Current for two capacitor steps leaves a busbar and crosses a gap to a flat copper link behind it. The part stands in that gap and is the current's path.

- The busbar's back and the link's front face are parallel, 25 mm apart.
- An M8 steel bolt passes a 9 mm hole in the busbar, runs through the part and threads into the link. It clamps all three.
- The link is 20 mm wide. Links of the other phases run 33 mm above and below it, and live parts must stay 8 mm apart.
- Continuous current 131 A, up to 1.3 times that with harmonics.
- The bolt must not be relied on to carry current.
- Surrounding air reaches 55 °C.
- 3,000 needed yearly.

A tube round the bolt conducts and takes the clamping force at once, and it needs no fixing of its own. I turn it from copper, 25 mm long, with both ends faced square, because all the current passes through those two rings.

The outside is 20 mm, the link's own width. That uses the full contact the link offers and brings nothing closer to the other phases. The bore is 9 mm, matching the busbar's hole, so the M8 bolt passes freely.

Its section is π/4 × (20² − 9²) = 250 mm². At 1.3 × 131 = 170 A that is 0.7 A/mm², so the spacer adds next to no heat. The size comes from contact area, not from the current.

Tumbling removes burrs that would hold the faces apart, and tin keeps the copper from oxidising in the joint.

The model, in build123d:

```python
"""Tap spacer."""

from build123d import *

CLEAR = {3: 3.4, 4: 4.5, 5: 5.5, 6: 6.6, 8: 9, 12: 13.5}
BAR_THICK = 10
BAR_FRONT = 95
GEAR_Y = 168
BAR_BACK = BAR_FRONT + BAR_THICK
CROSS_LINK = (20, 10)
TAP_HOLE = CLEAR[8]
TERMINAL_HEIGHT = 28
LINK_Y = GEAR_Y - TERMINAL_HEIGHT
TAP_SPACER = (CROSS_LINK[0], TAP_HOLE, LINK_Y - CROSS_LINK[1] - BAR_BACK)  # across, bore, long


def rounds(d, z0, z1, points=((0, 0),), mode=Mode.ADD):
    with Locations(*[(x, y, (z0 + z1) / 2) for x, y in points]):
        Cylinder(d / 2, abs(z1 - z0), mode=mode)


across, bore, long = TAP_SPACER
with BuildPart() as part:
    rounds(across, 0, long)
    Hole(bore / 2)

result = part.part
```
